Design the holder that fixes a depth camera behind the front wall of a service robot.

Take the middle of the camera's face as datum. The ABS wall's inner surface lies 1.5 mm ahead of it, parallel to the face, and falls back 0.7 mm at 45 mm to either side. The wall has two 17 mm lens holes 50 mm apart and a slot of 18 x 11 between them. The camera looks out through them, and its view must stay clear. Nothing may show outside.

The camera weighs 35 g. Its body is 66 x 18 x 9 mm deep. Behind that is a 2 mm flange with two 3.2 mm holes, 78 mm apart and 10 mm below the centre. A plug 10 mm wide, 6 mm thick and 20 mm long sticks out of one end.

The camera must come out for service. Dry indoor use; 400 a year.

A frame round the camera can bond to the wall and take the camera's screws from behind. Its front face has to follow a slightly curved wall, so I print it in PA12 powder: the curve costs nothing, and 400 small frames do not justify a mould.

The frame is 90 x 30 mm and about 10.4 mm deep in the middle. Its opening of 66.6 x 18.6 gives the camera 0.3 mm all round. It laps one lens hole's outer edge by 0.2 mm, which is outside the view. The front stops 0.1 mm short of the wall for glue.

The ends are 11.7 mm thick, because they hold the screws: two 2.3 mm pilot holes, 9 mm deep, for 2.9 mm tapping screws. An 11 mm gap through one end lets the plug in with the camera, so the lead need not be threaded through.

The model, in CadQuery:

```python
"""Mid camera holder."""

import math
import cadquery as cq

SKIN_TOP = 1000
HALF_WIDTH = (263, 254, 235)
FRONT = (-283, -265, -209)
REAR = (264, 252, 238)
FRONT_FULLNESS = (3.05, 2.95, 2.6)
REAR_FULLNESS = 2.6
SEAM_Y = 45  # the robot's shell is formed in two halves, front and rear, which meet at this y
SIDE_DRAFT = 1.3  # each shell narrows from the seam, to leave its tool
WALL = 3
BOND = 0.1  # glue line
SKIRT = 30  # ground clearance
TUCK_Z = SKIRT + 16  # below this height the skin curves in under the robot
EYE_Z = 573
CAMERA, CAMERA_EARS, CAMERA_EAR_DROP, CAMERA_PLUG = (66, 18, 9), 78, 10, (20, 10, 6)  # its USB-C socket is in one end
SIDES = (1, -1)  # left, right


def sin(angle):
    return math.sin(math.radians(angle))


def cos(angle):
    return math.cos(math.radians(angle))


def tan(angle):
    return math.tan(math.radians(angle))


def steps(first, last, count):
    return [first + (last - first) * k / count for k in range(count + 1)]


def spline(points):
    return cq.Edge.makeSpline(points, parameters=list(range(len(points))))


def tapered(sizes, z):
    low, middle, high = sizes
    t = 2 * z / SKIN_TOP - 1
    return middle + t * (high - low) / 2 + t * t * ((low + high) / 2 - middle)


def squircle(angle, fullness):
    r = (abs(cos(angle)) ** fullness + abs(sin(angle)) ** fullness) ** (-1 / fullness)
    return r * cos(angle), r * sin(angle)


def wall(angle, z, inset=0):
    """A point of the skin. Angle 0 is the left seam and -90 the front."""
    def outer(a):
        way = 1 if sin(a) > 0 else -1
        u, v = squircle(a, REAR_FULLNESS if way > 0 else tapered(FRONT_FULLNESS, z))
        y = v * abs(tapered(REAR if way > 0 else FRONT, z) - SEAM_Y)
        return complex(u * (tapered(HALF_WIDTH, z) - tan(SIDE_DRAFT) * y * way), SEAM_Y + y)
    along = outer(angle + 0.01) - outer(angle - 0.01)
    point = outer(angle) + 1j * along / abs(along) * inset
    return cq.Vector(point.real, point.imag, z)


def on_wall(angle, z, inset=0):
    """A place on the skin: z points out of it, y up along it."""
    along, rise = wall(angle + 0.1, z) - wall(angle - 0.1, z), wall(angle, z + 1) - wall(angle, z - 1)
    return cq.Location(cq.Plane(wall(angle, z, inset), along, along.cross(rise)))


def plan(z, inset):
    halves = [[wall(a, z, inset) for a in steps(first, first + 180, 30)] for first in (0, 180)]
    for half in halves:
        half[0].y = half[-1].y = SEAM_Y
    return cq.Wire.assembleEdges([spline(half) for half in halves])


def skin(inset):
    return cq.Solid.makeLoft([plan(z, inset) for z in steps(TUCK_Z, SKIN_TOP, 5)])


MID_CAMERA = on_wall(-90, EYE_Z, WALL + 1.5)
CAMERA_SCREWS = [(-k * CAMERA_EARS / 2, -CAMERA_EAR_DROP) for k in SIDES]


def camera_holder(place, size, inset):
    """A printed frame whose face follows the wall that it is bonded to, with a gap in one end for the camera's plug."""
    return (
        cq.Workplane("XY", origin=(0, 0, -CAMERA[2]))
        .box(*size, 70, centered=(True, True, False))
        .edges("|Z")
        .fillet(8)
        .intersect(cq.Workplane(obj=skin(inset).moved(place.inverse)))
        .moveTo(0, 0)
        .rect(CAMERA[0] + 0.6, CAMERA[1] + 0.6)
        .cutBlind(70)
        .moveTo(-size[0] / 2, 0)
        .rect(size[0], CAMERA_PLUG[1] + 1)
        .cutBlind(70)
        .pushPoints(CAMERA_SCREWS)
        .circle(2.3 / 2)
        .cutBlind(9)
    )


result = camera_holder(MID_CAMERA, (90, 30), WALL + BOND)
```
